Three gears take the drive from a sun to the three cranks of a reducer; design the one gear that serves all three. The sun has 36 teeth of module 1.5, 20° pressure angle, and is 10.5 mm wide. The cranks lie 49.5 mm from its axis.

Taking the crank's shoulder as zero, its hexagon runs from 0 to 9 mm, 12.52 across flats with the corners turned to 14 mm. A circlip closes the seat at 9. The gear must not move on the crank in either direction of torque. All three cranks have to be in phase, and the fitter should not have to look for a mark.

At full load the sun passes on 14.3 Nm, shared by the three. The gears run in grease and reverse often. We need 600 a year, with backlash of 0.04 module in the mesh.

A centre distance of 49.5 mm at module 1.5 needs 66 teeth in all, so this gear has 30. Thirty divides by six: every flat of the hexagon puts a tooth in the same place, and the fitter can press the gear on any way round.

The bore is 12.5 across flats, 0.02 under the crank's hexagon, so it grips without play when torque reverses. Its corners have a 0.5 mm radius, which is kinder to hardened steel than a sharp corner and still clears the crank's 14 mm rounding. A countersink on the entry side leads it on.

The gear is a plain disc 9 mm wide, filling the seat up to the circlip. Tooth force is 14.3/(3 × 0.027) = 177 N, or 13 N/mm² on width times module, which is light. Wear decides the material, so it is 16MnCr5: turned, hobbed, case-hardened, and ground on its faces. The hexagon comes last, wire-cut from a round bore, because hardening could move it by as much as the 0.02 it grips with. On every gear one of its corners is cut in line with the middle of a tooth; otherwise the three cranks would not be in phase. Half of the mesh's backlash comes off these teeth.

CAD program (CadQuery, mm):

```python
"""Large planet."""

import math
import cadquery as cq

EDGE = 0.3  # lead-in on turned edges, bored seats, reamed holes and the ends of teeth
BACKLASH = 0.04  # of the module, in each mesh; half of it comes off each gear
SOCKET_CORNER = 0.5  # in hardened hexagon bores
MODULE, PLANET = 1.5, 30
FLATS, LONG = 12.5, 9


def xy(r, angle):
    return r * math.cos(angle), r * math.sin(angle)


def flank(module, teeth, top, bottom, backlash):
    """An involute flank as (radius, angle from the tooth's middle), from the root to the tip, with two steps on each side of the pitch circle."""
    pitch, angle = module * teeth / 2, math.radians(20)
    base, root, tip = pitch * math.cos(angle), pitch - bottom * module, pitch + top * module

    def half(r):
        press = math.acos(min(base / r, 1))
        return (math.pi / 2 - backlash / 2) / teeth + math.tan(angle) - angle - math.tan(press) + press

    return [(r, half(r)) for r in (root, base, (base + pitch) / 2, pitch, (pitch + tip) / 2, tip)]


def gear(module, teeth, top=1, bottom=1.25, backlash=BACKLASH):
    """A spur gear's outline, with a tooth on +x."""
    side = flank(module, teeth, top, bottom, backlash)
    outline = cq.Workplane("XY")
    for k in range(teeth):
        middle = 2 * math.pi * k / teeth
        up, down = ([xy(r, middle + way * a) for r, a in side] for way in (-1, 1))
        outline = outline.lineTo(*up[0]) if k else outline.moveTo(*up[0])
        outline = (
            outline.lineTo(*up[1])
            .threePointArc(up[2], up[3])
            .threePointArc(up[4], up[5])
            .lineTo(*down[5])
            .threePointArc(down[4], down[3])
            .threePointArc(down[2], down[1])
            .lineTo(*down[0])
        )
    return outline.close()


def toothed(module, teeth, low, high):
    """A row of teeth, with their ends chamfered."""
    tip = module * (teeth + 2) / 2
    wheel = gear(module, teeth).extrude(high - low).translate((0, 0, low))
    for z, way in ((low, 1), (high, -1)):
        corner = [(tip - 2 * EDGE, z - way * EDGE), (tip + EDGE, z - way * EDGE), (tip + EDGE, z + way * 2 * EDGE)]
        wheel = wheel.cut(cq.Workplane("XZ").polyline(corner).close().revolve(360, (0, 0, 0), (0, 1, 0)))
    return wheel


def hex_gear(module, teeth, flats, long):
    """A gear with a hexagon bore, countersunk where the shaft enters."""
    bore = (flats - 0.1) / 2
    countersink = cq.Workplane(obj=cq.Solid.makeCone(bore + EDGE, bore - EDGE, 2 * EDGE))
    socket = (
        cq.Workplane("XY")
        .polygon(6, flats / math.cos(math.radians(30)))
        .extrude(long)
        .edges("|Z")
        .fillet(SOCKET_CORNER)
    )
    return toothed(module, teeth, 0, long).cut(socket).cut(countersink)


result = hex_gear(MODULE, PLANET, FLATS, LONG)
```
